When a walking robot falls, a line catches it by an eye on top of the torso. The bridge takes that pull from the eye's bracket to the torso's front and rear plates.

- The plates' inner faces are 194 mm apart. Each is joined by two M5 screws 88 apart and a 4 mm dowel midway between them, all on one level.
- The bracket stands on top at mid-length, on two M5 screws 68 apart that come from below. Its foot is 18 deep.
- Pull: 1,100 N upward at the middle.
- A small electronics case hangs underneath on two M3 screws 36 apart, 6 in front of mid-length.
- A marker stand, 40 wide and 14 deep, is glued on top, its centre 8 behind the front plate.
- The plates are 122 wide at this height; stay within that.
- Keep it light. Five a year.

I treat the bridge as a beam 194 long with 1,100 N in the middle, and count on no help from its ends. 6061-T6 plate, milled, is enough for that.

It is 102 wide and 10 thick, which leaves metal round the M5 threads and dowel holes in its end faces. Two windows lighten it. They leave side bars of 9 x 10 and a solid land 22 wide under the bracket, which also holds the case's threads.

The worst section is at the land's edge, 86 from the end: 550 x 86 / (2 x 9 x 10² / 6) = 158 MPa, against a yield of about 240.

The front end is solid for 17, so the marker stand has its whole foot on metal. The rear end is solid for 15, just past the blind M5 holes.

CAD program (CadQuery, mm):

```python
"""Top bridge."""

import cadquery as cq

PITCH = {3: 0.5, 4: 0.7, 5: 0.8, 6: 1, 8: 1.25, 10: 1.5}
CLEAR = {3: 3.4, 4: 4.5, 5: 5.5}
DOWEL_D = 4
DOWEL_IN = 6
THREAD_L = 12.5
BLOCK_BACK = 40
ABDUCTOR_Y = 72
FRAME_FRONT, FRAME_REAR = -82, ABDUCTOR_Y + BLOCK_BACK  # inner faces
BRIDGE_W = 102
BRIDGE_T = 10
BRIDGE_SCREW_X = 44
LIFT_SCREW_X = 34
MARKER_BOX_SCREW = 18


def both(points):
    """Points and their mirror images in x."""
    return [(s * p[0], *p[1:]) for p in points for s in (1, -1)]


def rounded(width, y0, y1, r):
    """A plate of the bridge's thickness from y0 to y1, with rounded corners."""
    return (
        cq.Workplane("XY", origin=(0, (y0 + y1) / 2, 0))
        .rect(width, y1 - y0)
        .extrude(BRIDGE_T)
        .edges("|Z")
        .fillet(r)
    )


def tapped(plane, points, d, depth):
    """Blind threads, and the tap drill's holes under them; the sign of depth gives the way."""
    way = 1 if depth > 0 else -1
    threads = plane.pushPoints(points).circle(d / 2).extrude(depth)
    drilled = plane.pushPoints(points).circle((d - PITCH[d]) / 2).extrude(depth + way * 3 * PITCH[d])
    return threads.union(drilled)


def cross_plate_ends(body, screw_x, thickness):
    for y, way in ((FRAME_FRONT, -1), (FRAME_REAR, 1)):
        end = cq.Workplane("XZ", origin=(0, y, thickness / 2))
        body = body.cut(tapped(end, both([(screw_x, 0)]), 5, way * THREAD_L))
        body = body.cut(end.circle(DOWEL_D / 2).extrude(way * (DOWEL_IN + 1)))
    return body


MIDDLE_Y = (FRAME_FRONT + FRAME_REAR) / 2

bridge = rounded(BRIDGE_W, FRAME_FRONT, FRAME_REAR, 2)
for y0, y1 in ((FRAME_FRONT + 17, MIDDLE_Y - 11), (MIDDLE_Y + 11, FRAME_REAR - 15)):
    bridge = bridge.cut(rounded(2 * 42, y0, y1, 8))
bridge = (
    bridge.faces(">Z")
    .workplane(origin=(0, 0, 0))
    .pushPoints(both([(LIFT_SCREW_X, MIDDLE_Y)]))
    .hole(CLEAR[5])
    .faces(">Z")
    .workplane(origin=(0, 0, 0))
    .pushPoints(both([(MARKER_BOX_SCREW, MIDDLE_Y - 6)]))
    .hole(3)
)
bridge = cross_plate_ends(bridge, BRIDGE_SCREW_X, BRIDGE_T)

result = bridge
```
